Cables run through a drone's folding arm and must not chafe on the bolt that crosses the tube near its inner end. Please design a guide that leads them past it.

Datum: the tube's axis and its inner end. The tube's bore is 14 mm. An M2.5 bolt crosses it horizontally, 14 mm in. It is fitted after the guide. A plastic block caps the tube's end, with a 12.6 mm opening for the cables.

Two supply leads, 2.2 mm each, pass below the bolt, and two signal leads, 1.1 mm each, pass above it. They already carry their plugs, up to 9.9 mm wide, so they cannot be threaded through closed holes. The guide should stay put by itself while the arm is being built, and it must not turn. Vibration is constant. 8,000 a year.

EPDM rubber does three jobs: it grips the tube, opens to take the leads, and does not wear their insulation. It is pressed in a mould.

The body is 14.2 mm across, a 0.2 mm squeeze in the bore, with a tapered nose to start it. The block's 12.6 mm opening then keeps it from backing out.

Two ways, 5.6 × 2.8 mm, lie 3.9 mm below and above the axis. The lower one takes both supply leads side by side, 4.4 mm wide. Each way has a 1.2 mm slit to the outside, so leads with their plugs on are pressed in from the side.

The guide is 19 mm long, and from 11.5 mm inward it is a fork with a 3 mm slot. The bolt passes through the slot and stops the guide from turning. About 1 mm of rubber remains between the slot and each way, so no lead can touch the bolt.

The part in build123d (millimetres):

```python
"""Lead guide."""

from functools import cache
from build123d import *

tube_bore = 14
sleeve_d = tube_bore + 0.2
guide_len, guide_fork, guide_way, guide_z, guide_slit = 19, 3, (5.6, 2.8), 3.9, 1.2  # leads them past a folding tube's cross bolt
root_seat = 10
root_bolt = 24


def outline(points, plane=Plane.XY, r=0):
    """A sketch through the points, drawn anticlockwise, with corners of radius r."""
    area = sum(a[0] * b[1] - b[0] * a[1] for a, b in zip(points, points[1:] + points[:1]))
    with BuildSketch(plane) as sketch:
        with BuildLine():
            Polyline(*(points if area > 0 else points[::-1]), close=True)
        make_face()
        if r:
            fillet(sketch.vertices(), r)
    return sketch.sketch


@cache
def make_lead_guide():
    """Along X from the tube's end. Its fork straddles the cross bolt; the leads are pressed through the slits into a way below and a way above it."""
    r, bolt_x = sleeve_d / 2, root_bolt - root_seat
    with BuildPart() as guide:
        revolve(outline([(0, 0), (0, r), (guide_len - 2, r), (guide_len, r - 0.5), (guide_len, 0)]), Axis.X)
        with BuildSketch(Plane.YZ):
            with Locations((0, guide_z), (0, -guide_z)):
                SlotOverall(*guide_way)
            with Locations((0, r), (0, -r)):
                Rectangle(guide_slit, 2 * (r - guide_z))
        extrude(amount=guide_len, mode=Mode.SUBTRACT)
        with BuildSketch(Plane.XZ), Locations((guide_len, 0)):
            SlotCenterToCenter(2 * (guide_len - bolt_x + 1), guide_fork)
        extrude(amount=r, both=True, mode=Mode.SUBTRACT)
    return guide.part


result = make_lead_guide()
```
